Seal the joint between a round motor cap and the housing it is screwed to, on a robot elbow that works in dust and oil mist at 5 to 40 °C.

- Housing face: 205 mm outside, 180 mm bore, flat and machined.
- Cap face: 206 mm outside, 170 mm inside, flat and machined.
- Both are centred on one axis. Six M5 screws pass through the joint on a 193 mm circle, evenly spaced.
- No pressure difference; only splashes and dust from outside.
- The cap is taken off for service, so the seal must be cheap to renew.
- The joint may be up to 1.5 mm thick when closed.
- 300 are needed each year.

Oil mist rules out natural rubber, and NBR stands it. A flat ring is enough, since there is no pressure and both faces are machined. An O-ring would need a groove in one of them.

The ring is 1 mm thick and closes to 0.85 mm, a squeeze of 15%. Its bore is the housing's 180 mm, so nothing hangs into the opening. Its outside is 205 mm, which keeps the edge 0.5 mm inside the cap's rim, out of sight and out of reach.

Six 5.5 mm holes clear the screws. They leave 3.75 mm of rubber on the inside and 3.25 mm on the outside, so the seal runs unbroken past each screw. Laser cutting from sheet needs no die, which would hardly pay at 300 a year.

The part in OpenSCAD (millimetres):

```openscad
// Cap gasket.

$fn = 360;

GASKET_T = 1;
CLEAR = 5.5;  // M5 screw
BARREL_D = 208;
BARREL_BORE = 180;
CAP_CIRCLE = 193;
CAP_SCREWS = 6;

// Places on a screw circle.
module ring(circle, count, first = 0) {
    for (k = [0 : count - 1])
        rotate(first + 360 * k / count)
            translate([circle / 2, 0])
                children();
}

linear_extrude(GASKET_T)
    difference() {
        circle(d = BARREL_D - 3);
        circle(d = BARREL_BORE);
        ring(CAP_CIRCLE, CAP_SCREWS)
            circle(d = CLEAR);
    }
```
